A pump drives a small amphibious vehicle by pushing up to 30 L/min of pond water, at about 0.3 bar, through a pipe toward the stern. This first length of pipe starts in a sleeve of 15.1 mm bore, 11 mm deep, and ends in a copper socket of 15.1 mm bore, 10 mm deep. The two centre lines cross at a corner 31 mm from the starting end and 30.5 mm from the other, where the flow turns by 77°. Two such lengths are required each year, one for each side of the vehicle.

A bend loses less flow than a sharp elbow, and both ends call for a 15 mm tube. I use soft copper, 15 x 1 mm: it takes a tight bend if its bore is supported, solders into the socket and stands water.

The radius should be as large as the ends allow. A bend of 77° uses 0.79 times its radius on each leg. At 24 mm that is 19 mm, leaving straight ends of about 12 and 11.5 mm for the 11 mm sleeve and the 10 mm socket. At 26 mm the curve would already run into the sleeve.

The bore is 13 mm, or 133 mm². At 30 L/min the water moves at 0.0005 / 0.000133 = 3.8 m/s; that is an upper limit, since losses reduce the pump's flow.

The whole bend lies in one plane, so the same piece turned over serves the other side.

CAD program (CadQuery, mm):

```python
"""Jet pipe."""

import math
import cadquery as cq

CHASSIS_Z = 57
PUMP_X, PUMP_Y, PUMP_TOE = -159.5, 48, 20  # the outlets point aft and inward
SPIGOT_Z = 65
SPIGOT_END = 47
PIPE_D, PIPE_WALL, PIPE_R, PIPE_KNEE = 15, 1, 24, 78  # 15 x 1 copper tube; its elbows are bends
JET_Y = 64
JET_Z = 102
JET_KNEE_X = -262
SLEEVE_X = -274
SLEEVE_SOCKET = 13

JET_BORE = PIPE_D - 2 * PIPE_WALL


def pipe_bend():
    """First leg, second leg and angle of the bend (radians), from the pump's spigot to the seam with the tail."""
    pump = cq.Location((PUMP_X, PUMP_Y, CHASSIS_Z), (0, 0, 180 + PUMP_TOE))
    start, knee = (
        cq.Vector((pump * cq.Location((reach, 0, SPIGOT_Z))).toTuple()[0]) for reach in (SPIGOT_END, PIPE_KNEE)
    )
    heel, end = (cq.Vector(x, JET_Y, JET_Z) for x in (JET_KNEE_X, SLEEVE_X - SLEEVE_SOCKET))
    run = heel - knee
    upper, lower = (PIPE_R * math.tan(run.getAngle(leg) / 2) for leg in (knee - start, end - heel))
    return (knee - start).Length, (run.Length + upper - lower) / 2, run.getAngle(knee - start)


# The pipe as it leaves the bender: it starts along x, and turns toward y.
first, second, angle = pipe_bend()
setback = PIPE_R * math.tan(angle / 2)
along, across = math.cos(angle), math.sin(angle)

path = (
    cq.Workplane("XY")
    .moveTo(0, 0)
    .lineTo(first - setback, 0)
    .threePointArc(
        (first - setback + PIPE_R * math.sin(angle / 2), PIPE_R * (1 - math.cos(angle / 2))),
        (first + setback * along, setback * across),
    )
    .lineTo(first + second * along, second * across)
)

result = cq.Workplane("YZ").circle(PIPE_D / 2).circle(JET_BORE / 2).sweep(path)
```
